Three LR6 cells (14.5 x 50.5 mm at most) lie 15.6 mm apart in this open half of a robot's battery box; 20,000 a year. Datum: middle of the foot's outer edge, y toward the head, z up from the back. Contact plates 0.3 mm thick have their backs at y 2.5 and 58.3, and springs load each cell with 7 N. At each end one plate, 10 mm wide, serves a single cell (x 15.6 at the foot, -15.6 at the head), and one, 25.6 mm wide, bridges the other two. Near its side edges, 3.8 mm out from the cell's axis, each plate has a 1 mm wide barb that stands out 0.3 mm toward the cells and bites into the rib in front. The single plates also have a solder tag, 2.3 mm long toward the side wall, at z 6.55 to 8.95. The lid, 49 mm wide and reaching from y 1.6 to 75, meets the side and head walls at z 11.5 and rises to 17.5; it has two 7 x 1.1 mm tabs at x ±10, z 15.1 to 16.2, and a 1.7 mm screw at y 62.5. Beyond the cells sit a slide switch (11 x 5.7 x 5 mm, knob out through the head at x -8.6, z 9), a 7 x 2.5 mm fuse disc, and a flat cover at z 11.9. Two 1.4 mm leads leave the head at x 16 and 18 and get pulled.

The cells push steadily on thin walls, so I take polycarbonate, injection moulded with 1.3 mm walls. Nearly everything is drawn straight up. Only the two tab slots in the foot wall need a slide.

The partition at the cells' head takes 3 × 7 = 21 N, 7.15 mm above the floor. At 1.2 mm thick and 43.2 mm wide its root sees 6 × 21 × 7.15 / (43.2 × 1.2²) = 14 MPa, without help from the ribs. A gap at each end lets a lead pass.

Ribs behind and in front of each contact plate form a slot 0.4 mm wide, open at the top, so plates are simply pressed in. Thin walls between the cells keep them apart.

The switch lies on two ribs between corner posts, and the fuse stands in the fork of a rib. The head wall is thickened to 2.2 mm at the leads, and each is pressed into its own 1.1 mm slot. A boss takes the lid's screw, and two hollow posts help to carry the cover.

CAD program (build123d, mm):

```python
"""Battery tray."""

from functools import cache
from build123d import *

DRAFT = 0.6
CUT = Mode.SUBTRACT
SMALL_SCREW = 1.7
PILOT = 0.8  # of the screw's diameter
BOX_W, BOX_L, BOX_T, BOX_WALL, BOX_FOOT, BOX_R, BOX_EDGE = 49, 75, 17.5, 1.3, 1.5, 1.5, 1
SEAM_Z, LIP_H, LIP_T, LID_PLAY = 11.5, 0.6, 0.6, 0.15
CELL_D = 14.3
CELL_PITCH = 15.6
CELL_Z = BOX_WALL + CELL_D / 2
PARTITION_Y, PARTITION_T, PARTITION_H, RIB_T, RIB_H = 59.3, 1.2, 11.9, 1, 10.5
CONTACT_T = 0.3
CONTACT_W = 10
SOLDER_TAG = (-1.9, 0.5)  # from the cell's axis up; it reaches over a low rib
BARB_X = 3.8
BARB_W = 1
CONTACT_Y = BOX_FOOT + RIB_T
BAY_MIDDLE = (BOX_FOOT + PARTITION_Y) / 2
GUARD_IN, GUARD_PLAY = 3.2, 0.1
TAB_X = 10
TAB_W = 7
TAB_T = 1.1
LID_SCREW_Y = 62.5
LID_BOSS_D = 4.6
LID_BOSS_H = 1.6
SWITCH_X = -8.6
SWITCH_Z = 9
SWITCH_L = 11
SWITCH_T = 5.7
SWITCH_H = 5
KNOB = 3
SWITCH_TRAVEL = 3
SWITCH_Y = BOX_L - BOX_WALL - 0.1
EXIT_X, EXIT_PITCH, EXIT_Z = 17, 2, 9.3
EXIT_W, EXIT_L = 1.1, 2.2  # each 1.4 lead is pressed into a slot of its own, which holds about 7 N
THUMB_X, THUMB_W, THUMB_Z = 5.5, 7, 8.8
FUSE_X, FUSE_Y, FUSE_D, FUSE_T = 7, 69.5, 7, 2.5
FUSE_Z = SWITCH_Z - 1.5
POST_D = 3.6
POSTS = [(-21.7, 66), (21.7, 71.5)]


def level(z, up=1):
    """The sketch plane at height z, facing up or down."""
    return Plane((0, 0, z), x_dir=(up, 0, 0), z_dir=(0, 0, up))


def rect(x0, x1, y0, y1, z=0, up=1, r=0):
    with BuildSketch(level(z, up)) as s:
        with Locations((up * (x0 + x1) / 2, (y0 + y1) / 2)):
            Rectangle(abs(x1 - x0), abs(y1 - y0))
        if r:
            fillet(s.vertices(), r)
    return s.sketch


def discs(d, z=0, up=1, spots=((0, 0),)):
    with BuildSketch(level(z, up)) as s:
        with Locations(*[(up * x, y) for x, y in spots]):
            Circle(d / 2)
    return s.sketch


def pads(length, width, z, up, spots):
    with BuildSketch(level(z, up)) as s:
        with Locations(*[(up * x, y) for x, y in spots]):
            Rectangle(length, width)
    return s.sketch


BOX_IN = BOX_W / 2 - BOX_WALL
LID_Z = BOX_T - BOX_WALL
ENDS = [Pos(), Pos(0, 2 * BAY_MIDDLE) * Rot(0, 0, 180)]  # the foot of the cell bay, and its head turned about
EXITS = [EXIT_X - EXIT_PITCH / 2, EXIT_X + EXIT_PITCH / 2]  # black, red
NOTCHES = [(SWITCH_X, KNOB + SWITCH_TRAVEL + 0.6, SWITCH_Z - KNOB / 2 - 0.2), *[(x, EXIT_W, EXIT_Z) for x in EXITS]]
WIRE_WAY = 1.6


def box_outline(inset, z, up, foot=0):
    return rect(inset - BOX_W / 2, BOX_W / 2 - inset, foot, BOX_L - inset, z, up, r=max(BOX_R - inset, 0.4))


def head_notch(x, width, floor):
    return rect(x - width / 2, x + width / 2, BOX_L - EXIT_L - 0.2, BOX_L + 1, SEAM_Z + LIP_H, -1), SEAM_Z + LIP_H - floor


def thumb_hollow():
    """For a thumb nail, under the lid's edge."""
    return rect(THUMB_X - THUMB_W / 2, THUMB_X + THUMB_W / 2, BOX_L - 0.4, BOX_L + 1, SEAM_Z, -1, r=0.4), SEAM_Z - THUMB_Z


def tab_slots():
    return pads(TAB_W + 0.4, 2 * BOX_FOOT + 0.2, LID_Z + LID_PLAY, -1, [(TAB_X, 0), (-TAB_X, 0)]), TAB_T + 2 * LID_PLAY


def contact_ribs():
    """The ribs at one end of the cells, which hold a bridge (two cells) and an end contact (one)."""
    front = CONTACT_Y + CONTACT_T + GUARD_PLAY
    side = CONTACT_W / 2 + GUARD_PLAY
    with BuildSketch() as s:
        for x in (-CELL_PITCH, 0, CELL_PITCH):
            add(rect(x - RIB_T / 2, x + RIB_T / 2, BOX_FOOT - 0.5, CONTACT_Y))
        for cell, way_out in ((-CELL_PITCH, -1), (0, 1), (CELL_PITCH, -1), (CELL_PITCH, 1)):  # behind the barbs
            add(rect(cell + way_out * (BARB_X - BARB_W / 2), cell + way_out * (side + 0.2), BOX_FOOT - 0.5, CONTACT_Y))
        for x0, x1 in ((-CELL_PITCH - side - RIB_T, -CELL_PITCH - GUARD_IN), (GUARD_IN - CELL_PITCH, -GUARD_IN),
                       (GUARD_IN, CELL_PITCH - GUARD_IN), (CELL_PITCH + GUARD_IN, BOX_IN - WIRE_WAY)):
            add(rect(x0, x1, front, front + RIB_T))
        for x in (-CELL_PITCH - side - RIB_T, side, CELL_PITCH - side - RIB_T):
            add(rect(x, x + RIB_T, BOX_FOOT - 0.5, front + RIB_T))
    return s.sketch


def tag_rib():
    """The low rib beside an end contact, under its solder tag."""
    return rect(CELL_PITCH + CONTACT_W / 2 + GUARD_PLAY, BOX_IN - WIRE_WAY, BOX_FOOT - 0.5, CONTACT_Y + CONTACT_T + GUARD_PLAY + RIB_T)


@cache
def make_battery_tray():
    guard = CONTACT_Y + CONTACT_T + GUARD_PLAY + RIB_T / 2
    switch_back, switch_floor = SWITCH_Y - SWITCH_H - 0.1, SWITCH_Z - SWITCH_T / 2
    with BuildPart() as p:
        extrude(box_outline(0, SEAM_Z, -1), SEAM_Z, taper=DRAFT)
        fillet(p.faces().sort_by(Axis.Z)[0].edges(), BOX_EDGE)
        extrude(box_outline(BOX_WALL - LIP_T, SEAM_Z, 1, foot=0.5), LIP_H)
        extrude(box_outline(BOX_WALL, SEAM_Z, -1, foot=BOX_FOOT), SEAM_Z - BOX_WALL, taper=DRAFT, mode=CUT)
        extrude(box_outline(BOX_WALL, SEAM_Z, 1, foot=BOX_FOOT), LIP_H, mode=CUT)
        # the foot wall has the full height, and two slots for the lid's tabs
        with BuildSketch(level(SEAM_Z)) as foot:
            with Locations((0, BOX_FOOT / 2)):
                Rectangle(BOX_W, BOX_FOOT)
            fillet(foot.vertices().group_by(Axis.Y)[0], BOX_R - 0.3)
        extrude(amount=BOX_T - SEAM_Z, taper=DRAFT)
        extrude(*tab_slots(), mode=CUT)
        # partition, with a way for a lead at each side
        extrude(rect(WIRE_WAY - BOX_IN, BOX_IN - WIRE_WAY, PARTITION_Y, PARTITION_Y + PARTITION_T, BOX_WALL), PARTITION_H - BOX_WALL, taper=DRAFT)
        for end in ENDS:
            extrude(Pos(0, 0, BOX_WALL) * end * contact_ribs(), RIB_H - BOX_WALL, taper=DRAFT)
            extrude(Pos(0, 0, BOX_WALL) * end * tag_rib(), CELL_Z + SOLDER_TAG[0] - 0.4 - BOX_WALL, taper=DRAFT)
        for x in (-CELL_PITCH / 2, CELL_PITCH / 2):
            extrude(rect(x - RIB_T / 2 - 0.05, x + RIB_T / 2 + 0.05, guard, 2 * BAY_MIDDLE - guard, BOX_WALL), RIB_H - BOX_WALL, taper=DRAFT)
        extrude(discs(LID_BOSS_D, BOX_WALL, 1, [(0, LID_SCREW_Y)]), LID_Z - LID_BOSS_H - BOX_WALL, taper=DRAFT)
        extrude(discs(PILOT * SMALL_SCREW + 0.1, LID_Z, -1, [(0, LID_SCREW_Y)]), LID_Z - 2, taper=0.5, mode=CUT)
        # the switch lies on two ribs, between two corner posts
        for s in (1, -1):
            end = SWITCH_X + s * (SWITCH_L / 2 + 0.05)
            extrude(rect(end - s * 2.2, end - s * 1.2, switch_back - 0.5, BOX_L - BOX_WALL / 2, BOX_WALL), switch_floor - BOX_WALL, taper=DRAFT)
            extrude(rect(end - s * 1.9, end + s * 1.2, switch_back - 1.2, switch_back, BOX_WALL), PARTITION_H - BOX_WALL, taper=DRAFT)
            extrude(rect(end, end + s * 1.2, switch_back - 1.2, switch_back + 2, BOX_WALL), PARTITION_H - BOX_WALL, taper=DRAFT)
        # the fuse stands in the fork of a rib
        for y0, y1, top in ((FUSE_Y - FUSE_T / 2 - 2, FUSE_Y - FUSE_T / 2, FUSE_Z + 2), (FUSE_Y - FUSE_T, FUSE_Y + FUSE_T, FUSE_Z - FUSE_D / 2),
                            (FUSE_Y + FUSE_T / 2, BOX_L - BOX_WALL / 2, FUSE_Z + 2)):
            extrude(rect(FUSE_X - RIB_T / 2, FUSE_X + RIB_T / 2, y0, y1, BOX_WALL), top - BOX_WALL, taper=DRAFT)
        # the head wall is thicker where it grips the leads; two hollow posts carry the bay cover
        extrude(rect(EXITS[0] - EXIT_PITCH, BOX_IN + 0.2, BOX_L - EXIT_L, BOX_L - BOX_WALL + 0.2, BOX_WALL), PARTITION_H - BOX_WALL, taper=DRAFT)
        extrude(discs(POST_D, BOX_WALL, 1, POSTS), PARTITION_H - BOX_WALL, taper=DRAFT)
        extrude(discs(POST_D / 2, PARTITION_H, -1, POSTS), PARTITION_H - BOX_WALL, taper=DRAFT, mode=CUT)
        for notch in NOTCHES:
            extrude(*head_notch(*notch), taper=1, mode=CUT)
        extrude(*thumb_hollow(), mode=CUT)
    return p.part


result = make_battery_tray()
```
